Four of these clamp a motor's rear shield and housing to its front flange, which makes 48,000 a year. Measured from the seat under the head, each passes a 5 mm plate with a 4.5 mm hole and 165 mm of housing with a 4.6 mm hole, then meets an M4 thread in cast aluminium at 170 mm, with 7 mm of full thread and the drilled bottom at 8.1 mm. It must keep 1 kN of clamp when cold, so that the joints don't slip under 15 N m; when the motor warms by 70 K the aluminium it clamps grows by 0.27 mm, and the shield's round body leaves only 6 mm beside the bolt's centre for head and tool.

Warming sets the load. Steel grows 0.14 mm over the 170 mm clamped, so the aluminium stretches the bolt by the other 0.13 mm or so. That adds about 160 MPa, or 1.6 kN on the shank. With the cold clamp it makes 2.6 kN, about 300 MPa in the M4 thread, against 940 MPa of yield for class 10.9.

A slim headed bolt with a rolled thread is the cheap way at this number: 23MnB4, hardened after forming. The shank is 3.55 mm, the pitch diameter from which the thread is rolled, and it passes both holes freely.

Under the head it is 176 mm long. That puts 6 mm into the flange and keeps the tip 2.1 mm off the bottom. The 7 mm cylinder head leaves 2.5 mm to the shield's body, and its 3 mm hexagon socket is driven from behind.

CAD program (build123d, mm):

```python
"""Tie bolt."""

from build123d import *

FLANGE_T = 9
TIE_GRIP = 6  # thread in the flange
HOUSING_END = 174
SHIELD_PLATE = 5


def outline(corners, plane=Plane.XY):
    """A face through corners (x, y) or (x, y, radius)."""
    with BuildSketch(plane) as face:
        with BuildLine():
            Polyline(*[corner[:2] for corner in corners], close=True)
        make_face()
        for x, y, *radius in corners:
            if radius:
                fillet(face.vertices().sort_by_distance((x, y, 0))[0], radius[0])
    return face.sketch


def section(corners):
    """Half a section (r, z), to revolve about z."""
    return outline(corners, Plane.XZ)


TIE_L = HOUSING_END + SHIELD_PLATE - FLANGE_T + TIE_GRIP
TIE_SHANK, TIE_THREAD_L = 3.55, 14  # the shank has the rolled thread's pitch diameter
TIE_HEAD, TIE_SOCKET = (7, 4), (3, 2.2)  # as ISO 4762 M4

head_d, head_h = TIE_HEAD
with BuildPart() as bolt:
    revolve(section([(0, -TIE_L), (1.6, -TIE_L), (2, 0.4 - TIE_L), (2, TIE_THREAD_L - TIE_L), (TIE_SHANK / 2, TIE_THREAD_L - TIE_L),
                     (TIE_SHANK / 2, 0, 0.2), (head_d / 2, 0, 0.2), (head_d / 2, head_h, 0.4), (0, head_h)]), Axis.Z)
    with BuildSketch(Plane.XY.offset(head_h)):
        RegularPolygon(TIE_SOCKET[0] / 2, 6, major_radius=False)
    extrude(amount=-TIE_SOCKET[1], mode=Mode.SUBTRACT)

result = bolt.part
```
